Fixed on a hollow rod, this piston lets a gripper jaw slide over it as a cylinder. Positions in mm along the axis from the gripper's centre.
- Cylinder: bore 16, moving 24; its end wall stands at 48.5 when closed.
- Seal 13 × 1.5 and split guide ring 16 × 14 × 2 run in the bore.
- Rod: 6.4 neck ending in a shoulder at 39.8; M5 × 0.5 stud to 44.3; 4 mm tip to 45.9. Air leaves the rod just before 38.8.
- Air tube: 2.5 diameter, ending at 47.8, sealed by an O-ring 2.5 × 1 beyond the rod's tip.
- At full stroke a gland arrives at 37.6, with a blow estimated at 400 N. A rubber ring 2 thick, bore 8.9, takes it; a 2.5 gap in the ring lets the rod's air past.
- Air load at 8 bar: 130 N outward, 161 N inward.
- Yearly need: 1,200.

Everything that must run true to the bore is turned in one chucking: diameter, grooves, socket and thread. The piston is 7075-T6.

The body is 15.7 mm across, 0.15 mm clear all round, so the guide ring touches the bore and the metal does not. The seal groove's floor lies 1.32 mm from the bore, which squeezes the 1.5 mm cord by 12 percent: enough to seal, and low in friction.

The rod's shoulder seats in a 1 mm socket. Beyond the thread a 4.1 mm pocket holds the tube's O-ring, and the rod's tip closes it. The piston ends at 48 mm, 0.5 mm before the cylinder's end wall.

A hub of 8.6 × 0.8 mm centres the rubber ring, which lies on the face at 39.6 mm and so meets the gland at 37.6 mm. Two 2 mm holes in the outer face take a pin driver for tightening.

The model, in CadQuery:

```python
"""Piston. z = 0 is the hub's face, 38.8 mm from the gripper's centre; z points outward."""

import math
import cadquery as cq

EDGE, FINE_EDGE = 0.3, 0.2  # broken edges and lead-ins; the same on thin walls
SEAL_LEAD = 30  # degrees, on the lead-ins that a seal passes
PLAY = 0.04
DRILL_POINT = 140
M5 = 5
PITCH = {M5: 0.5}  # ISO metric threads; M5 is fine
BORE_D = 16
GROOVE_DEPTH, GROOVE_W = {1: 0.8, 1.5: 1.32}, {1: 1.3, 1.5: 2}
HUB_D, HUB_L = 8.6, 0.8
PISTON_D, PISTON_L, PISTON_SEAL_AT = 15.7, 9.2, 3
WEAR_AT = 6.4
WEAR_W = 2
WEAR_BORE = 14
SOCKET_L, PISTON_THREAD_TO, POCKET_AT = 1, 5.95, 7.1  # the rod's socket, its M5 x 0.5 thread, and beyond that the tube seal
SPANNER_R, SPANNER_D, SPANNER_DEPTH = 4.5, 2, 2  # holes for a pin driver
ROD_D = 7
ROD_NECK_D = ROD_D - 2 * EDGE
TUBE_END_D = 2.5
TUBE_PASS = 2.6
TUBE_POCKET_D = TUBE_END_D + 2 * GROOVE_DEPTH[1]
SIDES = (1, -1)


def point_length(d):
    """Height of a drill's point."""
    return d / 2 / math.tan(math.radians(DRILL_POINT / 2))


def lead_length(angle, edge):
    """Length of a lead-in that stands at this angle to its axis."""
    return edge / math.tan(math.radians(angle))


def turned(points):
    """A solid turned about z from a profile of (radius, height) points."""
    return cq.Workplane("XZ").polyline(points).close().revolve(360, (0, 0, 0), (0, 1, 0))


def drilled(d, depth):
    """A drilled hole with its point, down from z = 0."""
    return turned([(0, 0), (d / 2, 0), (d / 2, -depth), (0, -depth - point_length(d))])


def groove(inner, outer, width, at):
    """A ring groove about z, between two diameters, with its middle at height at."""
    return (
        cq.Workplane("XY", origin=(0, 0, at - width / 2))
        .circle(outer / 2)
        .circle(inner / 2)
        .extrude(width)
    )


lead = lead_length(SEAL_LEAD, FINE_EDGE)
socket_r = (ROD_NECK_D + PLAY) / 2
thread_r = (M5 - PITCH[M5]) / 2
pocket_r = TUBE_POCKET_D / 2
pocket_end = POCKET_AT + GROOVE_W[1]

bore = turned(
    [
        (0, 0),
        (socket_r + EDGE, 0),
        (socket_r, EDGE),
        (socket_r, SOCKET_L),
        (M5 / 2, SOCKET_L),
        (M5 / 2, PISTON_THREAD_TO),
        (thread_r, PISTON_THREAD_TO),
        (thread_r, POCKET_AT - lead),
        (pocket_r, POCKET_AT),
        (pocket_r, pocket_end),
        (TUBE_PASS / 2, pocket_end),
        (TUBE_PASS / 2, PISTON_L),
        (0, PISTON_L),
    ]
)

piston = (
    cq.Workplane("XY", origin=(0, 0, HUB_L))
    .circle(PISTON_D / 2)
    .extrude(PISTON_L - HUB_L)
    .edges("%CIRCLE")
    .chamfer(EDGE)
    .union(cq.Workplane("XY").circle(HUB_D / 2).extrude(HUB_L))
    .cut(groove(BORE_D - 2 * GROOVE_DEPTH[1.5], BORE_D, GROOVE_W[1.5], PISTON_SEAL_AT))
    .cut(groove(WEAR_BORE, BORE_D, WEAR_W, WEAR_AT))
    .cut(bore)
)
for side in SIDES:
    piston = piston.cut(drilled(SPANNER_D, SPANNER_DEPTH).translate((side * SPANNER_R, 0, PISTON_L)))

result = piston
```
